Pilots steer our drone by the lights under its arms. This part holds one light strip to one arm and lets the light out downward. Work from the arm's axis.

The arm is a 3 mm square carbon tube, its edges rounded to 0.15 mm, with 33 mm free between the fittings at its ends. The strip is 25 x 3 x 0.8 mm, with LEDs on its lower face, and its own 0.6 mm leads also run below it. The motor's two 0.8 mm leads must pass between arm and strip unpinched.

The part goes on from below after the motor leads are in place, without screws, and must not slide along the arm in flight. It also has to come off for repairs. Propeller wash blows past it, so keep it narrow. Quantity is 400,000 a year.

Everything this part does can be drawn in one cross-section, so it is an extruded channel sawn to 30 mm. In a mould, its inward barbs and grooves would need slides or a long core. PC is clear, and springy enough to snap on.

From the top down, two barbs hook 0.5 mm over the arm. The walls below them stand 0.08 mm closer together than the arm is wide, and that squeeze keeps the cover from sliding. Next comes a channel 0.9 mm high and 2 mm wide, in which the two motor leads lie side by side. A pair of grooves then takes the strip, with 1 mm below it for the LEDs and their leads. The strip lies loose in them, so a drop of clear glue in one groove keeps it from sliding out. The other groove stays dry: glued in both, the strip would tie the walls together, and they must spread over the arm.

Walls of 0.8 mm keep the cover to 4.6 mm wide over a 3 mm arm. The barbs have sloping tops, so the walls spread as the cover is pushed up. The slopes begin 2.92 mm apart, so they need the arm's rounded edges to start on.

The part in OpenSCAD (millimetres):

```openscad
// Light cover.

$fn = 96;

LEAD_IN = 0.3;
ARM_W = 3;
STRIP_T = 0.8;
COVER_L = 30;
COVER_WALL = 0.8;
COVER_PLAY = 0.05;
COVER_HOOK = 0.5;
COVER_ROOM = 1;
COVER_GRIP = 0.04;    // each wall presses on the arm
COVER_CHANNEL = 0.9;  // the motor's leads lie between arm and strip

// (y, z) about the arm's axis: barbs that hook over the arm, walls that grip it,
// a channel for the motor's leads, a slot for the strip, and room for its LEDs.
module cover_section() {
    grip = ARM_W / 2 - COVER_GRIP;
    top = ARM_W / 2 + COVER_PLAY;
    ledge = -ARM_W / 2;
    outer = ARM_W / 2 + COVER_WALL;
    hook = ARM_W / 2 - COVER_HOOK;
    slot = ARM_W / 2 + COVER_PLAY;
    back = ledge - COVER_CHANNEL;
    face = back - STRIP_T - 2 * COVER_PLAY;
    floor_z = face - COVER_ROOM;
    side = [
        [outer - COVER_WALL, floor_z - COVER_WALL],
        [outer, floor_z],
        [outer, top + COVER_WALL / 2],
        [grip + LEAD_IN, top + COVER_WALL],
        [grip, top + COVER_WALL],
        [hook, top + LEAD_IN],
        [hook, top],
        [grip, top],
        [grip, ledge],
        [hook, ledge],
        [hook, back],
        [slot, back],
        [slot, face],
        [hook, face],
        [hook, floor_z]
    ];
    polygon(concat(side, [for (i = [len(side) - 1 : -1 : 0]) [-side[i][0], side[i][1]]]));
}

module cover() {
    rotate([90, 0, 90])
        linear_extrude(height = COVER_L, center = true)
            cover_section();
}

cover();
```
